Design the piece that carries a motor at the tip of a quadcopter's arm. Take the motor's axis as x 0 and the arm's axis as z 0, x outward.

The arm is a carbon tube, 20 mm f7 outside and 16 mm inside, ending at x -33.7. A vertical 2.55 mm hole runs through both its walls at x -45.5. Buyers use motors with M3 screws on circles from 19 to 30 mm, or four M4 on 30 mm. The motor may be 50 mm across, its shaft end needs a 10 mm relief, and three leads with 6 mm plugs go into the tube.

Some owners want the motor on top and others underneath, using this same piece and hand keys. Thrust is 50 N along the motor's axis, and a fast roll adds 2 N m about the tube. It works outdoors under constant vibration. Quantity: 1,200 a year.

Because the tube is drilled through both walls, one mount can serve both positions. A 25 mm collar takes 26.8 mm of tube, slit on one side and drawn shut by two M2.5 screws. A third screw enters the tube's hole at x -45.5. It squares the mount either way up and can carry the twist alone: 2 N m at 10 mm radius is 200 N.

The motor bolts to a flat face 13 mm from the tube's axis, half a millimetre beyond the collar, so nothing on that side stands proud of it. Behind the 2 mm floor is a cup 49 mm across with a 1.5 mm wall, which takes screw heads and leads. Radial slots cover the M3 circles, and four widen to 4.3 mm for M4. Four M3 screws on the 30 mm circle land in these wide ends, where a 5.5 mm head has a rim of only 0.6 mm to bear on, so they need 7 mm washers. The leads enter by a window and leave through an 18 mm throat. Square edges there can cut the leads' insulation under vibration, so the window's edges on both faces of the floor and the throat's edge in the cup have a 0.5 mm chamfer.

It is milled from 6061-T6 and anodised black. The wall has twelve sawn vents, and four threaded bosses take a cover.

The part in FreeCAD (millimetres):

```python
"""Motor mount."""

import math
import FreeCAD as App
import Part
from FreeCAD import Vector

LEFT = 1
THREAD = 2.5
TAP_DRILL = 2.05
TAP_ROOM = 1.5  # a blind hole is drilled so much deeper than its thread
CLEARANCE = 2.7
TUBE_D = 20
COLLAR_D = 25
COLLAR_BORE = TUBE_D  # bored H7
CABLE_WAY_D = 18  # behind the shoulder that stops the tube
LEAD_IN = 0.5
LUG_REACH = 17.5
LUG_T = 8
LUG_BLEND = 5.5
SPOT_FACE_D = 5
SLIT = 1.5
PINCH_Y = 15
CUP_D = 49
CUP_TOP, CUP_BOTTOM = 8.5, -13
CUP_WALL, CUP_FLOOR, CUP_BACK_WALL = 1.5, 2, 2
CUP_BACK_X, CUP_BACK_W = -32.5, 29
CUP_TAPER = 15
CUP_BLEND = 25
CUP_FILLET = 3.2
ARCH_BLEND = 5.5
BOSS_PITCH, BOSS_D = 31, 5
BOSS_THREAD_L = 6
MOUNT_COLLAR_L = 28
MOUNT_LUG_L = 12
MOUNT_PINCH_PITCH = 6
MOUNT_LOCATE_X = -45.5
MOUNT_GRIP = 27
SLIT_SAW_D, SLIT_SAW_X, SLIT_SAW_Y = 25, -44, 21.5  # the saw's centre where the slit ends
VENT_W, VENT_PITCH, VENT_ROWS = 1.5, 3, 4
VENT_SAW_D, VENT_SAW_PATH = 12, 27  # the saw, and the radius on which its centre runs
VENT_ARCS = ((-106, 38), (-24, 48), (68, 38))  # start and sweep of that centre
SHAFT_RELIEF_D = 10
MOTOR_SLOT_W = 3.2  # for M3
MOTOR_CIRCLES = (19, 30)  # outrunner bolt circles, smallest and largest
MOTOR_SLOT_ANGLES = (45, 90, 135, 225, 270, 315)
MOTOR_BOLT_D = 4.3  # ISO 273 fine, for the 4 x M4 of motors with a 30 circle, at the ends of the slanted slots
LEAD_WINDOW_X, LEAD_WINDOW_W, LEAD_WINDOW_R = (-27.5, -15), (15, 20), 1.6
LEAD_CHAMFER = 0.5  # on the edges that the motor leads bend over
MOUNT_END_X = CUP_BACK_X - MOUNT_COLLAR_L
MOUNT_LUG_X = MOUNT_END_X + MOUNT_LUG_L / 2
MOUNT_PINCH_XS = [MOUNT_LUG_X + side * MOUNT_PINCH_PITCH / 2 for side in (-1, 1)]
VENT_ZS = [(row - (VENT_ROWS - 1) / 2) * VENT_PITCH for row in range(VENT_ROWS)]
X_AXIS, Z_AXIS = Vector(1, 0, 0), Vector(0, 0, 1)


def four(x, y):
    """A point and its mirror images in both axes."""
    return [(x, y), (-x, y), (-x, -y), (x, -y)]


def polar(radius, angle):
    return Vector(radius * math.cos(math.radians(angle)), radius * math.sin(math.radians(angle)), 0)


def outline(*curves):
    """The face inside a closed run of curves."""
    return Part.Face(Part.Wire([curve.toShape() for curve in curves]))


def blend(centre, start, end):
    """The shorter arc round a centre."""
    middle = ((start - centre) + (end - centre)).normalize() * (start - centre).Length
    return Part.Arc(start, centre + middle, end)


def slot(start, end, width):
    """A slot from centre to centre."""
    tip = (end - start).normalize() * (width / 2)
    side = Vector(-tip.y, tip.x, 0)
    return outline(
        Part.LineSegment(start - side, end - side),
        Part.Arc(end - side, end + tip, end + side),
        Part.LineSegment(end + side, start + side),
        Part.Arc(start + side, start - tip, start - side),
    )


BOSSES = four(BOSS_PITCH / 2, BOSS_PITCH / 2)


def collar_blend(hand, z, radius):
    """A blend between the collar and a flat at height z: its centre, its end on the collar, its end on the flat."""
    reach = COLLAR_D / 2 + radius
    centre = Vector(0, hand * math.sqrt(reach ** 2 - (z + radius) ** 2), z + radius)
    return centre, centre * (COLLAR_D / 2 / reach), centre - Vector(0, 0, radius)


def clamp_section(hand):
    """A collar with its lugs, across the tube: y and z."""
    centre, on_collar, on_lug = collar_blend(hand, LUG_T / 2, LUG_BLEND)
    corner = Vector(0, hand * LUG_REACH, LUG_T / 2)
    low = lambda p: Vector(p.x, p.y, -p.z)
    return outline(
        Part.Arc(low(on_collar), Vector(0, -hand * COLLAR_D / 2, 0), on_collar),
        blend(centre, on_collar, on_lug),
        Part.LineSegment(on_lug, corner),
        Part.LineSegment(corner, low(corner)),
        Part.LineSegment(low(corner), low(on_lug)),
        blend(low(centre), low(on_lug), low(on_collar)),
    )


def tube_seat(grip, beyond):
    """Half the section of a collar's bore, from its mouth along +x: lead-in, seat, shoulder, cable way."""
    r = COLLAR_BORE / 2
    points = [(0, 0), (grip + beyond, 0), (grip + beyond, CABLE_WAY_D / 2), (grip, CABLE_WAY_D / 2), (grip, r), (LEAD_IN, r), (0, r + LEAD_IN), (0, 0)]
    return Part.Face(Part.makePolygon([Vector(x, y, 0) for x, y in points]))


def pinch_hole():
    """Upper lug tapped, lower lug cleared, and a spot face in each blend."""
    return Part.makeCylinder(THREAD / 2, LUG_T / 2).multiFuse([
        Part.makeCylinder(CLEARANCE / 2, LUG_T / 2, Vector(0, 0, -LUG_T / 2)),
        Part.makeCylinder(SPOT_FACE_D / 2, LUG_T, Vector(0, 0, LUG_T / 2)),
        Part.makeCylinder(SPOT_FACE_D / 2, LUG_T, Vector(0, 0, -LUG_T * 3 / 2)),
    ])


def teardrop(inset=0, back_x=CUP_BACK_X):
    """The cup in plan, or a line so far inside its wall."""
    taper = math.radians(CUP_TAPER)
    half_w = lambda x: CUP_BACK_W / 2 - inset / math.cos(taper) + (x - CUP_BACK_X) * math.tan(taper)
    r, blend_r = CUP_D / 2 - inset, CUP_BLEND + inset
    outward = Vector(-math.sin(taper), math.cos(taper), 0)
    backward = Vector(-math.cos(taper), -math.sin(taper), 0)
    away = half_w(0) * math.cos(taper) + blend_r
    centre = outward * away + backward * math.sqrt((r + blend_r) ** 2 - away ** 2)
    on_side = centre - outward * blend_r
    on_round = centre * (r / (r + blend_r))
    corner = Vector(back_x, half_w(back_x), 0)
    other = lambda p: Vector(p.x, -p.y, p.z)
    return outline(
        Part.LineSegment(corner, other(corner)),
        Part.LineSegment(other(corner), other(on_side)),
        blend(other(centre), other(on_side), other(on_round)),
        Part.Arc(other(on_round), Vector(r, 0, 0), on_round),
        blend(centre, on_round, on_side),
        Part.LineSegment(on_side, corner),
    )


def cup_room():
    """The inside of the cup, with four bosses standing in from its wall."""
    room = teardrop(CUP_WALL + CUP_FILLET, CUP_BACK_X + CUP_BACK_WALL + CUP_FILLET)
    boss = outline(Part.Circle(Vector(BOSS_PITCH / math.sqrt(2), 0, 0), Z_AXIS, BOSS_D / 2 + CUP_FILLET))
    for angle in (45, 135, 225, 315):
        room = room.cut(boss.rotated(Vector(0, 0, 0), Z_AXIS, angle))
    return room.Faces[0].makeOffset2D(CUP_FILLET)  # out again rounds every inside corner


def arch_section():
    """The back wall, where the collar rises above the rim: y and z."""
    centre, on_collar, on_rim = collar_blend(1, CUP_TOP, ARCH_BLEND)
    top = Vector(0, CUP_BACK_W / 2, CUP_TOP)
    bottom = Vector(0, CUP_BACK_W / 2, CUP_BOTTOM)
    other = lambda p: Vector(p.x, -p.y, p.z)
    return outline(
        Part.Arc(other(on_collar), Vector(0, 0, COLLAR_D / 2), on_collar),
        blend(centre, on_collar, on_rim),
        Part.LineSegment(on_rim, top),
        Part.LineSegment(top, bottom),
        Part.LineSegment(bottom, other(bottom)),
        Part.LineSegment(other(bottom), other(top)),
        Part.LineSegment(other(top), other(on_rim)),
        blend(other(centre), other(on_rim), other(on_collar)),
    )


def vent_banks():
    """What the saw sweeps on its three arcs round the cup."""
    saw_r = VENT_SAW_D / 2
    near, far = VENT_SAW_PATH - saw_r, VENT_SAW_PATH + saw_r
    banks = []
    for start, sweep in VENT_ARCS:
        middle, end = start + sweep / 2, start + sweep
        banks.append(outline(
            Part.Arc(polar(far, start), polar(far, middle), polar(far, end)),
            Part.Arc(polar(far, end), polar(VENT_SAW_PATH, end) + polar(saw_r, end + 90), polar(near, end)),
            Part.Arc(polar(near, end), polar(near, middle), polar(near, start)),
            Part.Arc(polar(near, start), polar(VENT_SAW_PATH, start) + polar(saw_r, start - 90), polar(far, start)),
        ))
    return Part.makeCompound(banks)


def motor_slots():
    inner, outer = MOTOR_CIRCLES[0] / 2, MOTOR_CIRCLES[1] / 2
    slots = [slot(polar(inner, angle), polar(outer, angle), MOTOR_SLOT_W) for angle in MOTOR_SLOT_ANGLES]
    return Part.makeCompound(slots).extrude(Vector(0, 0, CUP_FLOOR))


def lead_window():
    (back, front), (narrow, wide) = LEAD_WINDOW_X, LEAD_WINDOW_W
    points = [(back, narrow / 2), (back, -narrow / 2), (front, -wide / 2), (front, wide / 2), (back, narrow / 2)]
    window = Part.Face(Part.makePolygon([Vector(x, y, 0) for x, y in points])).extrude(Vector(0, 0, CUP_FLOOR))
    return window.makeFillet(LEAD_WINDOW_R, [e for e in window.Edges if e.BoundBox.ZLength > CUP_FLOOR / 2])


underside = Vector(0, 0, CUP_BOTTOM)
cup_height = Vector(0, 0, CUP_TOP - CUP_BOTTOM)
mount = teardrop().translated(underside).extrude(cup_height)
mount = mount.cut(cup_room().translated(underside + Vector(0, 0, CUP_FLOOR)).extrude(cup_height))
arch = arch_section().translated(Vector(CUP_BACK_X, 0, 0)).extrude(Vector(CUP_BACK_WALL, 0, 0))
collar = Part.makeCylinder(COLLAR_D / 2, MOUNT_COLLAR_L, Vector(MOUNT_END_X, 0, 0), X_AXIS)
clamp = clamp_section(LEFT).translated(Vector(MOUNT_END_X, 0, 0)).extrude(Vector(MOUNT_LUG_L, 0, 0))
mount = mount.multiFuse([arch, collar, clamp]).removeSplitter()
throat_l = MOUNT_COLLAR_L + CUP_BACK_WALL - MOUNT_GRIP
seat = tube_seat(MOUNT_GRIP, throat_l).revolve(Vector(0, 0, 0), X_AXIS, 360)
mount = mount.cut(seat.translated(Vector(MOUNT_END_X, 0, 0)))
# The throat's edge in the cup, chamfered from behind through the bore
throat_x = CUP_BACK_X + CUP_BACK_WALL - LEAD_CHAMFER
mount = mount.cut(Part.makeCone(CABLE_WAY_D / 2, CABLE_WAY_D / 2 + LEAD_CHAMFER, LEAD_CHAMFER, Vector(throat_x, 0, 0), X_AXIS))

# Motor face
for cutout in (motor_slots(), lead_window()):
    mount = mount.cut(cutout.translated(underside))
# The window's edges on both faces of the floor
rims = []
for edge in mount.Edges:
    c = edge.CenterOfMass
    in_window = LEAD_WINDOW_X[0] - LEAD_CHAMFER < c.x < LEAD_WINDOW_X[1] + LEAD_CHAMFER and abs(c.y) < LEAD_WINDOW_W[1] / 2
    if in_window and min(abs(c.z - CUP_BOTTOM), abs(c.z - CUP_BOTTOM - CUP_FLOOR)) < 1e-3:
        rims.append(edge)
mount = mount.makeChamfer(LEAD_CHAMFER, rims)
mount = mount.cut(Part.makeCylinder(SHAFT_RELIEF_D / 2, CUP_FLOOR, underside))
for angle in (0, 180):
    mount = mount.cut(Part.makeCylinder(MOTOR_SLOT_W / 2, CUP_FLOOR, underside + polar(MOTOR_CIRCLES[0] / 2, angle)))
for angle in (45, 135, 225, 315):
    mount = mount.cut(Part.makeCylinder(MOTOR_BOLT_D / 2, -CUP_BOTTOM, underside + polar(MOTOR_CIRCLES[1] / 2, angle)))

# Threads for a cover
for x, y in BOSSES:
    top = Vector(x, y, CUP_TOP)
    mount = mount.cut(Part.makeCylinder(THREAD / 2, BOSS_THREAD_L, top, Vector(0, 0, -1)))
    mount = mount.cut(Part.makeCylinder(TAP_DRILL / 2, BOSS_THREAD_L + TAP_ROOM, top, Vector(0, 0, -1)))

# Clamp: locating screw, pinch screws and slit
mount = mount.cut(Part.makeCylinder(THREAD / 2, COLLAR_D, Vector(MOUNT_LOCATE_X, 0, 0)))
for x in MOUNT_PINCH_XS:
    mount = mount.cut(pinch_hole().translated(Vector(x, PINCH_Y, 0)))
slit = slot(Vector(MOUNT_END_X, SLIT_SAW_Y, 0), Vector(SLIT_SAW_X, SLIT_SAW_Y, 0), SLIT_SAW_D)
mount = mount.cut(slit.translated(Vector(0, 0, -SLIT / 2)).extrude(Vector(0, 0, SLIT)))

# Three banks of sawn vents: the wall is opened over each bank, and ribs stay between the cuts
bank_top = VENT_ZS[-1] + VENT_W / 2
mount = mount.cut(vent_banks().translated(Vector(0, 0, -bank_top)).extrude(Vector(0, 0, 2 * bank_top))).removeSplitter()
ribs = teardrop().cut(cup_room()).common(vent_banks())
for z in VENT_ZS[:-1]:
    mount = mount.fuse(ribs.translated(Vector(0, 0, z + VENT_W / 2)).extrude(Vector(0, 0, VENT_PITCH - VENT_W)))

result = mount
Part.show(result)
```
